End carriage for a saw's bridge; one part for both ends, 120 a year. x outboard from the rail beam's middle, y along it, z from the sole.

- Guide blocks below: x 35, y ±342, four M8 at ±25; grease ports y ±394. Rack grease: x -65, y 394.
- Bridge beam, face x -160: M20 at y ±205, z 75, 180; 12 mm dowels z 230.
- 35 mm shaft along x, z 28; on it a pinion 78 across, x -78 to -26, that meshes with the rack below the sole.
- Face x 150: M12 at y ±80, z 130, 230 (drive) and y ±65, z 28 (bearing).
- Ends y ±420: M10 at x -110, 100, z 50, 160; M4 at x ±50, z 7.
- Cabinet, z 280: M10 at x -100, 50, y ±180.
- Lids over the blocks, against slurry, z 205: M8 at x -147.5, 137.5, y ±342.
- Sole: strikers, M8 at x -22, y ±275, ±305; sensors, M4 at x 108, 122, y 325, 359.

Load 20 kN. Spot-facer reaches 130 deep. Slurry.

So many faces round one hollow body call for a sand casting in cast iron. It is poured sole downward, so that slag rises away from the blocks' seats, then milled and ground on the sole and both sides; the rest is drilled in a jig, save the dowel holes. Those are drilled and reamed through truck and beam together, once the two are lined up and bolted.

The body is 310 wide and 840 long with 25 mm walls, 20.5 at the ends. It is 280 high in the middle, for the beam and cabinet, and drops to 205 over the blocks. The middle is a room open below; a 50 mm slot lets the truck come down over the shaft.

Over each block is an open well, so the screws go in from above. Two 30 mm ribs in each well lift the screw seats to 80 over the sole, 125 below the rim and within the spot-facer's reach. M8 x 90 screws then reach 10 into the block.

The beam hangs 195 inboard of the rail: 20 kN x 0.195 = 3.9 kN m, under 10 kN on the hardest-worked M20.

Grease ways run 26 in from the ends, then down through the sole.

The part in build123d (millimetres):

```python
"""Truck."""

from functools import reduce
from itertools import product as combinations
from operator import mul
from build123d import *

def pair(v):
    return [-v, v]


def spots(x=0, y=0, z=0):
    """A place for each combination of the coordinates; each is a number or a list."""
    return [Pos(*p) for p in combinations(*(v if isinstance(v, list) else [v] for v in (x, y, z)))]


DOWN, RIGHT, LEFT, FRONT, REAR = Rot(180, 0, 0), Rot(0, 90, 0), Rot(0, -90, 0), Rot(90, 0, 0), Rot(-90, 0, 0)
QUARTER, ABOUT = Rot(0, 0, 90), Rot(0, 0, 180)
BOTH_WAYS = [ABOUT, Rot(0, 0, 0)]
STANDING, HANGING = (Align.CENTER, Align.CENTER, Align.MIN), (Align.CENTER, Align.CENTER, Align.MAX)
BRIDGE_TRAVEL = 3900
BUFFER_GAP = 10
CLEARANCE = {4: 4.5, 6: 6.6, 8: 9, 10: 11, 12: 13.5, 16: 17.5, 20: 22}  # ISO 273, medium
DOWEL_D = 12
SPOT_FACE, SPOT_DEPTH = {8: 18, 12: 24}, 2  # DIN 974-1: seats for screw heads, cut through the cast skin
LONG_WAY = 5
OUTLET_D = 3
GREASE_Z = 9
SPAN = 5100
RAIL_BEAM_Z = 1300
RAIL_BEAM_W = 160
RAIL_BEAM_H = 195
WAY_Z = RAIL_BEAM_Z + RAIL_BEAM_H
Y_STOP_Y = 2310
BUFFER_X = -22
BUFFER_L = 30
BLOCK_H = 55
BLOCK_HOLES = spots(pair(25), pair(25))
BLOCK_PORT_X = 52  # grease enters by the top of an end cap
Y_RAIL_X = 35
Y_BLOCK_Y = 342
HEM_TAB = 14
HEM_SCREWS = spots(0, pair(50), HEM_TAB / 2)
MODULE = 3
RACK_H = 50
FACE_W = 30
PINION_TEETH = 24
PINION_R = MODULE * PINION_TEETH / 2
SHAFT_D = 35
Y_RACK_X = (FACE_W - RAIL_BEAM_W) / 2
SHAFT_Z = WAY_Z + RACK_H - MODULE + PINION_R
FLANGE_UNIT_BOLTS = spots(0, pair(65))
BEAM_L = 4780
EAR_W = 490
EAR_BOLTS, EAR_DOWELS = spots(0, pair(205), [1625, 1730]), spots(0, pair(205), 1780)
TRUCK_Z = WAY_Z + BLOCK_H
TRUCK_IN, TRUCK_OUT, TRUCK_L, TRUCK_H, TRUCK_END_H, TRUCK_SHOULDER_Y = (BEAM_L - SPAN) / 2, 150, 840, 280, 205, 275
TRUCK_W, TRUCK_X = TRUCK_OUT - TRUCK_IN, (TRUCK_OUT + TRUCK_IN) / 2
TRUCK_WALL, TRUCK_ROOM_L, WELL_L, WELL_RIB_W, TRUCK_GRIP = 25, 516, 115, 30, 80
TRUCK_SCREWS = [block * hole for block in spots(Y_RAIL_X, pair(Y_BLOCK_Y), TRUCK_GRIP) for hole in BLOCK_HOLES]
TRUCK_END_X, TRUCK_END_Z = [-110, 100], [50, 160]
LID_SCREWS = spots([TRUCK_IN + TRUCK_WALL / 2, TRUCK_OUT - TRUCK_WALL / 2], Y_BLOCK_Y)
STRIKER_L = 60
STRIKER_HOLES = spots(0, pair(15))
Y_STRIKER_Y = Y_STOP_Y - BUFFER_L - BUFFER_GAP - (BRIDGE_TRAVEL + STRIKER_L) / 2
READ_HEAD_X = 108
LIMIT_X = 122
SENSOR_HOLES = spots(0, pair(17))
ADAPTER_HOLES = spots([102, 202], pair(80))
CABINET_SCREWS = spots([-100, 50], pair(180))
Y_STRIKERS = spots(BUFFER_X, pair(Y_STRIKER_Y))
TRUCK_HEMS = [QUARTER * turn * Pos(TRUCK_L / 2) for turn in BOTH_WAYS]
TRUCK_NIPPLES = [Pos(x) * TRUCK_HEMS[end] for x, end in ((Y_RAIL_X, 0), (Y_RAIL_X, 1), (Y_RACK_X, 1))]
TRUCK_WAY_L = TRUCK_L / 2 - Y_BLOCK_Y - BLOCK_PORT_X
WAY_MOUTH = Pos(0, 0, GREASE_Z) * RIGHT
FLANGE_UNIT = Pos(TRUCK_OUT, 0, SHAFT_Z - TRUCK_Z) * RIGHT


def places(*levels):
    """Every chain of one place from each level; a level is a place or a list of places."""
    return [reduce(mul, chain, Location()) for chain in combinations(*(v if isinstance(v, list) else [v] for v in levels))]


def holes(d, depth, *levels):
    """Holes that run from each place along its -z."""
    with Locations(*places(*levels)):
        Cylinder(d / 2, depth, align=HANGING, mode=Mode.SUBTRACT)


def spot_faced(thread, grip, heads):
    """Clearance holes in a casting, each under a cut seat for its screw's head."""
    holes(CLEARANCE[thread], grip, heads)
    holes(SPOT_FACE[thread], SPOT_DEPTH, heads, DOWN)


def tapped(thread, *levels):
    holes(thread, 2.5 * thread, *levels)


def grease_ways(length, nipples):
    """From each nipple, a way runs so far in and then down through the sole."""
    tapped(6, nipples, WAY_MOUTH)
    holes(LONG_WAY, length + OUTLET_D / 2, nipples, WAY_MOUTH)
    holes(OUTLET_D, GREASE_Z, nipples, Pos(-length), DOWN)


def outline(points, radii=None):
    """A closed outline; radii rounds the corners that it names by number."""
    with BuildSketch() as sketch:
        area = sum(a[0] * b[1] - a[1] * b[0] for a, b in zip(points, [*points[1:], points[0]]))
        Polygon(*(points if area > 0 else points[::-1]), align=None)
        for corner, radius in (radii or {}).items():
            fillet(sketch.vertices().sort_by_distance((*points[corner], 0))[0], radius)
    return sketch.sketch


def symmetric(half):
    return [*half, *[(-x, y) for x, y in reversed(half)]]


def truck_casting(stock=0):
    """Stock lies on the sole and on both sides."""
    half = [(TRUCK_L / 2, -stock), (TRUCK_L / 2, TRUCK_END_H), (TRUCK_SHOULDER_Y, TRUCK_END_H), (EAR_W / 2, TRUCK_H)]
    room = [(TRUCK_ROOM_L / 2, -TRUCK_WALL), (TRUCK_ROOM_L / 2, TRUCK_END_H - TRUCK_WALL), (EAR_W / 2 - 15, TRUCK_H - TRUCK_WALL)]
    with BuildPart() as truck:
        extrude(Plane.YZ.offset(TRUCK_IN - stock) * outline(symmetric(half), {1: 8, -2: 8, 3: 20, -4: 20}), TRUCK_W + 2 * stock)
        with BuildPart(mode=Mode.SUBTRACT) as hollows:  # a room that opens downward, and a well over each block
            extrude(Plane.YZ.offset(TRUCK_X) * outline(symmetric(room)), TRUCK_W / 2 - TRUCK_WALL, both=True)
            with Locations(*spots(TRUCK_X, pair(Y_BLOCK_Y), TRUCK_WALL)):
                Box(TRUCK_W - 2 * TRUCK_WALL, WELL_L, TRUCK_H, align=STANDING)
            with Locations(*spots(sorted({at.position.X for at in TRUCK_SCREWS}), pair(Y_BLOCK_Y))):  # two ribs in each well bear the block's screws
                Box(WELL_RIB_W, WELL_L, TRUCK_GRIP + SPOT_DEPTH, align=STANDING, mode=Mode.SUBTRACT)
            fillet(hollows.edges(), 8)
        with BuildSketch(Plane.YZ):  # way for the cross shaft
            SlotCenterToCenter(2 * (SHAFT_Z - TRUCK_Z), SHAFT_D + 15, rotation=90)
        extrude(amount=TRUCK_W, both=True, mode=Mode.SUBTRACT)
    return truck.part


inner = Pos(TRUCK_IN, 0, -TRUCK_Z)
with BuildPart() as truck:
    add(truck_casting())
    holes(20, TRUCK_WALL, inner, EAR_BOLTS, LEFT)
    holes(DOWEL_D, TRUCK_WALL, inner, EAR_DOWELS, LEFT)
    spot_faced(8, TRUCK_GRIP, TRUCK_SCREWS)
    tapped(8, Y_STRIKERS, STRIKER_HOLES, DOWN)
    tapped(4, spots([READ_HEAD_X, LIMIT_X], Y_BLOCK_Y), SENSOR_HOLES, DOWN)
    tapped(8, spots(0, [0, -2 * Y_BLOCK_Y], TRUCK_END_H), LID_SCREWS)
    holes(10, TRUCK_WALL, Pos(0, 0, TRUCK_H), CABINET_SCREWS)
    holes(12, TRUCK_WALL, ABOUT, Pos(-TRUCK_OUT, 0, SHAFT_Z - TRUCK_Z), LEFT, ADAPTER_HOLES)
    holes(12, TRUCK_WALL, FLANGE_UNIT, FLANGE_UNIT_BOLTS)
    tapped(4, TRUCK_HEMS, HEM_SCREWS, RIGHT)
    grease_ways(TRUCK_WAY_L, TRUCK_NIPPLES)
    for y, way in zip(pair(TRUCK_L / 2), (FRONT, REAR)):
        holes(10, TRUCK_WALL, spots(TRUCK_END_X, y, TRUCK_END_Z), way)

result = truck.part
```
